- Closes the socket of a prosthetic hand from below. The wearer's palm lies in it and pushes on it to drive the hand.
- Datum: x from wrist to fingers, y to the little finger, z to the back; zero is 1.5 mm above the wrist axis.
- The hand's frame offers a flat rim at z -7, round an opening from y -25 to 37 at x 42, with eight 1.7 mm pilot holes for 2.2 x 9.5 mm tapping screws, at x/y 31/-30, 43/-30, 67/-27, 79.7/-13, 79.7/15, 62/41.5, 48/42.5 and 34/38.7.
- Beside the rim the ball of the thumb stands down below it. It bounds the room for a flange at y -32.5 from x 24 to 46, and at y -30 from x 52 on.
- The wearer's palm is up to 62 mm wide, hangs to about z -26, and ends 65 mm from the wrist. It enters from the wrist side. Foam of 3 mm goes between.
- Load: 120 N downward at x 48, y 4.
- The fitter must be able to correct the shape on the spot.
- 50 a year, each to another wearer's size.

A flat plate across the rim would leave no room for the palm, so the piece is a deep dome on a flat flange. Under the load point it reaches 24 mm below the rim, which takes palm and foam. Toward the wrist the dome is open, and its edge there is rounded by 0.8 mm for the skin.

It is printed solid in PLA, rim on the bed, with supports under the dome. PLA also answers the fitter's need: warmed, off the wearer, it can be pressed to a better shape.

The flange is 2 mm thick, and most of the dome 2 to 3 mm. The dome's wall beside the little finger is thinner: about 1.6 mm at x 42, and 1.2 mm at the open end. Half the push, 60 N, on those 16 mm of wall alone would pull it with about 3 MPa, which is little for PLA; bending comes on top, and weighs more. Each millimetre that the pull lies off the wall's middle adds about 11 MPa, and the screws stand 3 mm or more outside it. How much of that the flange and the rest of the dome take up is not worked out: before one is worn, a mesh screwed to its frame must bear the 120 N through its foam without a crack. The curved wall carries the push to the rim. There eight screws share it, 15 N each if evenly loaded, and 7.5 mm of each, point included, reaches into the frame. Their holes are 2.5 mm, so the screws pass freely and clamp.

Forty square eyes, 4 mm across their corners, pierce the floor in a staggered pattern. Ribs of 2.8 mm remain between them.

The part in CadQuery (millimetres):

```python
"""Palm mesh. It closes the socket under the wearer's palm: a deep dome on a flat rim."""

import cadquery as cq

SKIN_R = 0.8
SOCKET_ROWS = [(-2, -29.5, 29.5, 12.5, -35), (8, -29.5, 29.5, 12.5, -35), (17, -29.5, 29.5, 12.5, -35), (24, -25, 31.5, 13, -34), (42, -25.5, 38, 13.5, -32),
               (62, -25, 39, 13, -29), (75, -18, 26, 5, -18), (75, -2, 10, -1, -13)]
SOCKET_SIDE = [(0.35, -1), (0.82, -0.82), (1, -0.4), (1, 0), (1, 0.52), (0.84, 0.96), (0.4, 1)]  # poles of half its section, as shares from the rim
RIM_Z = -7  # the flat rim under the socket
MESH_T, MESH_Y = 2, 4
MESH_OUTLINE = [(26, -32.2), (46, -32.2), (52, -29.7), (70, -29.7), (83, -20), (83, 18), (70, 45), (56, 47.5), (42, 44.5), (26, 38)]
MESH_R, MESH_EYE, MESH_PITCH, MESH_ROWS, MESH_COLUMNS = 3, 4, 8, 9, 4  # columns to each side
MESH_SCREWS = [(31, -30), (43, -30), (67, -27), (79.7, -13), (79.7, 15), (62, 41.5), (48, 42.5), (34, 38.7)]
TAPPER_HOLE = 2.5
THROUGH = 30  # half the length of a cut that passes right through the dome


def ring(poles):
    """A smooth closed curve inside its poles."""
    # a uniform cubic B-spline, drawn through its knots
    points = [(a + b * 4 + c) * (1 / 6) for a, b, c in zip(poles, poles[1:] + poles[:1], poles[2:] + poles[:2])]
    tangents = [(poles[2] - poles[0]) * 0.5] + [None] * (len(poles) - 1)
    edge = cq.Edge.makeSpline(points, tangents=tangents, periodic=True, parameters=range(len(poles) + 1), scale=False)
    return cq.Wire.assembleEdges([edge])


def rail_point(poles, u):
    """The point at u on a cubic B-spline that starts and ends on its outer poles."""
    spans = len(poles) - 3
    knots = [0] * 3 + list(range(spans + 1)) + [spans] * 3
    first = min(int(u), spans - 1)
    points = [cq.Vector(*pole) for pole in poles[first:first + 4]]
    for level in range(1, 4):
        for j in range(3, level - 1, -1):
            low, high = knots[first + j], knots[first + j + 4 - level]
            share = (u - low) / (high - low)
            points[j] = points[j - 1] * (1 - share) + points[j] * share
    return points[3]


def sculpt(rings, per_span=4):
    """A smooth solid inside rings of poles; the first and last are flat, and are its ends."""
    spans = len(rings) - 3
    rails = list(zip(*rings))
    return cq.Solid.makeLoft([ring([rail_point(rail, k / per_span) for rail in rails]) for k in range(spans * per_span + 1)])


def socket(inset=0):
    """The room for the wearer's hand, above and below the rim."""
    rings, poles = [], SOCKET_SIDE + [(-y, z) for y, z in reversed(SOCKET_SIDE)]
    for x, y0, y1, top, floor in SOCKET_ROWS:
        middle, half, up, down = (y0 + y1) / 2, (y1 - y0) / 2 - inset, top - RIM_Z - inset, RIM_Z - floor - inset
        rings.append([(x - inset, middle + y * half, RIM_Z + z * (up if z > 0 else down)) for y, z in poles[-2:] + poles[:-2]])
    return cq.Workplane(obj=sculpt(rings))


# printed with its dome; the fitter warms it off the wearer to correct the fit
eyes = [(MESH_OUTLINE[0][0] + (i + 1) * MESH_PITCH / 2 + MESH_EYE / 2, MESH_Y + j * MESH_PITCH / 2)
        for i in range(MESH_ROWS) for j in range(-MESH_COLUMNS, MESH_COLUMNS + 1) if (i + j) % 2]
plan = cq.Sketch().polygon(MESH_OUTLINE + MESH_OUTLINE[:1]).vertices().fillet(MESH_R)
rim = cq.Workplane("XY", origin=(0, 0, RIM_Z)).placeSketch(plan).extrude(-MESH_T)
holes = (
    cq.Workplane("XY", origin=(0, 0, RIM_Z))
    .pushPoints(eyes).polygon(4, MESH_EYE)
    .pushPoints(MESH_SCREWS).circle(TAPPER_HOLE / 2)
    .extrude(-2 * THROUGH)
)
rim_middle = cq.Vertex.makeVertex(MESH_OUTLINE[0][0], MESH_Y, RIM_Z)
mesh = (
    cq.Workplane("XY", origin=(0, 0, RIM_Z))
    .placeSketch(plan).extrude(-2 * THROUGH)
    .intersect(socket(-MESH_T))
    .union(rim)
    .cut(socket())
    .faces("<X").edges("%BSPLINE").sort(lambda e: e.distance(rim_middle))[0].fillet(SKIN_R)
    .cut(holes)
)

result = mesh
```
